Each leg of an indoor drone has a cyan lamp on its outer face, so that students see the craft from every side. This is the lamp's cover.

- It drops from above into a slot in the leg, 8.4 mm high, which the drone's arm then closes.
- Measured from the slot's back wall, the slot is 18.4 mm wide to a depth of 3.2 mm, then 15.6 mm wide out to the leg's face at 4.7 mm.
- A circuit board, 18 x 8 x 1 mm, already stands against the back wall.
- Keep clear for the parts on the board's front: 13 mm wide, 7 mm up from the lower edge, 1.6 mm deep.
- The cover must pass over those parts on its way down.
- No screws or glue. It must not fall out forwards in hard landings.
- 1,200 a year.

The stepped slot can hold the lens by itself. A flange 17.2 mm wide and 1.8 mm thick sits behind the narrower opening, and a front 15.2 mm wide fills that opening. The flange catches by about 0.8 mm on each side. At 3.5 mm thick, on a 1 mm board, the lens ends within 0.2 mm of the leg's face.

The recess for the board's parts is 13 x 7 x 1.6 mm and open at the bottom, so the lens slides down over them. The top 1 mm stays closed.

Tinted polycarbonate gives the colour and survives knocks, and 1,200 a year justify a simple mould. It parts at the flange. The gate is on an end that the slot hides, and the 0.6 mm of spare width at that end leaves room for its stub. A 0.4 mm chamfer runs round the front.

The part in CadQuery (millimetres):

```python
"""Lamp lens. Its back, z = 0, lies on the board's front, 1 mm from the slot's back wall; z points out of the leg, and y up."""

import cadquery as cq

UP = (True, True, False)
LAMP_W = 18
LAMP_H = 8
LENS_T, LENS_FLANGE, LENS_LIP, LENS_ROOM = 3.5, 1.8, 1.4, (13, 7, 1.6)
LENS_W = LAMP_W - 0.8  # leaves room in the slot for the stub of the gate

lens = (
    cq.Workplane("XY")
    .box(LENS_W, LAMP_H, LENS_FLANGE, centered=UP)
    .union(cq.Workplane("XY").box(LAMP_W - 2 * LENS_LIP, LAMP_H, LENS_T, centered=UP))
    .faces(">Z")
    .edges()
    .chamfer(0.4)
)
room = cq.Workplane("XY", origin=(0, -LAMP_H / 2, 0)).box(*LENS_ROOM, centered=(True, False, False))
lens = lens.cut(room)  # open below, so that it slides down over the LEDs

result = lens
```
